Operators switch our rack-mounted pump controller on and read it at this panel. It closes an opening 431.4 x 132.5 mm, against rails 2.5 mm inside. Positions are seen from the front, x right and z up from the middle of the case's bottom edge.

- Rail screws, M2.5: x 0, ±208.3; z 5, 127.5.
- Mains switch, 22 x 30 high: (194, 66.25). Hour counter, 45 x 22: (−165, 66.25). Both snap in; their barbs sit 2.5 mm behind the bezel and stand out 0.7 mm above and below.
- Display board, 8 mm behind the outer face: M3 at (−100, 41), (−100, 91), (60, 41), (60, 91), (25, 46).
- Its lamps: x −91 to −19 in steps of 8, z 82 and 50; also x 1, 17, 33, 49, z 82.
- Its 9 mm keys: x 17, 33, 49, z 64.
- M4 earth lead: (110, 40).

Only fingers load it. Room air, IP20, 0.1 ohm to earth. 400 yearly.

The snap-in units set the thickness: their barbs grip 2.5 mm behind the bezel, and the same 2.5 mm brings the panel flush with the case. I take aluminium sheet and cut it by laser, since the many openings then need no tooling.

Switch and counter get cut-outs 0.4 mm larger than their bodies. That leaves 0.2 mm each side, so the 0.7 mm barbs still catch by 0.5 mm.

The display board hangs on five spacers pressed into 4.2 mm holes. Its screws go in from behind, and the operator's side has none to loosen. Keys pass through 10 mm holes with 0.5 mm all round, so they don't rub. Lamp holes are 6.2 mm, which at 8 mm pitch leaves webs of 1.8 mm.

A stud pressed into a 4 mm hole takes the earth lead. The panel is painted, with the earth point and the six countersinks masked, so that lead and screws both touch bare metal. The blank, 430.6 x 132 mm, has 0.4 mm of play at each side.

CAD program (build123d, mm):

```python
"""Front panel, drawn flat: y here is the brief's z, and z points out at the operator, with the outer face at z = 0."""

from build123d import *

HEIGHT = 132.5
MID = HEIGHT / 2
PANEL_W, PANEL_H, PANEL_T, CUT_PLAY = 430.6, 132, 2.5, 0.4
PANEL_SCREW_X, PANEL_SCREW_DROP = (-208.3, 0, 208.3), 5
PANEL_SCREWS = [(x, z) for z in (PANEL_SCREW_DROP, HEIGHT - PANEL_SCREW_DROP) for x in PANEL_SCREW_X]
SWITCH = (194, MID)
SWITCH_CUT = (22, 30)
COUNTER = (-165, MID)
COUNTER_CUT = (45, 22)
FRONT_EARTH = (110, 40)
DISPLAY_AT = (-105, 36)
DISPLAY_HOLES = [(5, 5), (5, 55), (165, 5), (165, 55), (130, 10)]
LAMPS = [(14 + 8 * i, y) for y in (46, 14) for i in range(10)] + [(106 + 16 * i, 46) for i in range(4)]
KEYS, KEY_D, LAMP_HOLE = [(x, 28) for x, _ in LAMPS[-3:]], 9, 6.2
CLEAR = {2.5: 2.9, 3: 3.4, 4: 4.5, 5: 5.5, 6: 6.6}
SUNK = {2.5: 5.5, 4: 8.4}
POST_HOLE = 4.2


def shifted(origin, points):
    return [(origin[0] + x, origin[1] + y) for x, y in points]


def front_blank():
    with BuildSketch() as blank:
        with Locations((0, MID)):
            RectangleRounded(PANEL_W, PANEL_H, 0.5)
        for place, (w, h) in ((SWITCH, SWITCH_CUT), (COUNTER, COUNTER_CUT)):
            with Locations(place):
                Rectangle(w + CUT_PLAY, h + CUT_PLAY, mode=Mode.SUBTRACT)
        for places, d in ((LAMPS, LAMP_HOLE), (KEYS, KEY_D + 1)):
            with Locations(*shifted(DISPLAY_AT, places)):
                Circle(d / 2, mode=Mode.SUBTRACT)
    return blank.sketch


with BuildPart() as panel:
    extrude(front_blank(), -PANEL_T)
    with Locations(*PANEL_SCREWS):
        CounterSinkHole(CLEAR[2.5] / 2, SUNK[2.5] / 2, counter_sink_angle=90)
    with Locations(*shifted(DISPLAY_AT, DISPLAY_HOLES)):
        Hole(POST_HOLE / 2)
    with Locations(FRONT_EARTH):
        Hole(2)

result = panel.part
```
